A press brake's bend depth is set by a nut inside each hollow piston. The piston lands on it at the end of the stroke.

All sizes are about the cylinder's axis.

- Screw: thread 95 x 4. From its lower end to its shoulder are 180 mm, of which 100 are the nut's travel. The 14 mm under the shoulder have no full thread.
- Piston: hollow 120 mm wide. Two round keys, 8 x 50 mm with 1 mm chamfers at their ends, slide in grooves in its wall, with their axes at radius 59 on opposite sides. They must keep the nut from turning.
- Landing: a flat ring on the piston, 103 mm inside and 120.6 outside, meets the nut's top with 503 kN in each of 2 million strokes.
- Oil fills the hollow and must get past the nut while the piston falls at 80 mm/s.
- 600 a year.

Everything here happens in the narrow ring between a 95 mm screw and a 120 mm hollow. The nut is turned from 42CrMo4 to 119.8 mm.

It is 70 mm high, within the 80 that the travel leaves. At the top of its travel 56 mm still engage, and the thread sees 503,000 / (π x 95 x 56) = 30 N/mm2.

Two milled seats, 8 mm wide, hold the keys. They end 7 mm short of both faces, so the keys can't slide out and the landing face stays whole there.

The falling piston draws 11,310 mm2 x 80 mm/s = 0.9 L/s past the nut. Through the 0.1 mm gap alone that would be 24 m/s. Four slots of about 50 mm2 each bring it down to some 3.8 m/s. Slots and seats stop at radius 55, which leaves 7.5 mm outside the thread.

About 2740 mm2 of the top remain for landing: 503,000 / 2740 = 184 N/mm2, which calls for the alloy steel.

CAD program (build123d, mm):

```python
"""Stop nut."""

from functools import cache
from build123d import *

X, Y, Z = Vector(1, 0, 0), Vector(0, 1, 0), Vector(0, 0, 1)
ORIGIN = (0, 0, 0)
SIDES = (-1, 1)
HOLLOW_D = 120
STOP_D = 95
STOP_NUT_H = 70
KEY_ROD_R = 59
KEY_ROD_D = 8
KEY_SEAT_L = 56.2
OIL_SLOT_W, OIL_SLOT_FLOOR, OIL_SLOT_ANGLES = 16, 55, (60, 120, 240, 300)  # they let the oil past the nut


def at(point, z=Z, x=None):
    """A place whose own z, and x if given, point these ways."""
    z = Vector(z)
    return Location(Plane(origin=point, x_dir=(X if abs(z.X) < 0.9 else Y) if x is None else x, z_dir=z))


def oblong(length, width, centre=(0, 0), angle=0):
    with BuildSketch() as sketch:
        with Locations(centre):
            SlotOverall(length, width, rotation=angle)
    return sketch.face()


def along_x(face, x0, x1, mode=Mode.ADD):
    """Extrudes a face drawn in (y, z)."""
    extrude(Plane.YZ.offset(x0) * face, x1 - x0, dir=X, mode=mode)


def along_z(face, z0, z1, mode=Mode.ADD):
    extrude(Plane.XY.offset(z0) * face, z1 - z0, dir=Z, mode=mode)


def boss(points, way, d, length, mode=Mode.ADD):
    with Locations(*[at(p, way) for p in points]):
        Cylinder(d / 2, length, align=(Align.CENTER, Align.CENTER, Align.MIN), mode=mode)


def drill(points, way, d, depth):
    boss(points, way, d, depth, Mode.SUBTRACT)


@cache
def make_stop_nut():
    with BuildPart() as nut:
        boss([ORIGIN], Z, HOLLOW_D - 0.2, STOP_NUT_H)
        drill([ORIGIN], Z, STOP_D, STOP_NUT_H)
        for s in SIDES:
            along_x(oblong(KEY_SEAT_L, KEY_ROD_D, (0, STOP_NUT_H / 2), 90), *sorted((s * (KEY_ROD_R - KEY_ROD_D / 2), s * HOLLOW_D)), Mode.SUBTRACT)
        for angle in OIL_SLOT_ANGLES:
            along_z(Rot(0, 0, angle) * oblong(2 * OIL_SLOT_W, OIL_SLOT_W, (OIL_SLOT_FLOOR + OIL_SLOT_W, 0)), 0, STOP_NUT_H, Mode.SUBTRACT)
    return nut.part


result = make_stop_nut()
```
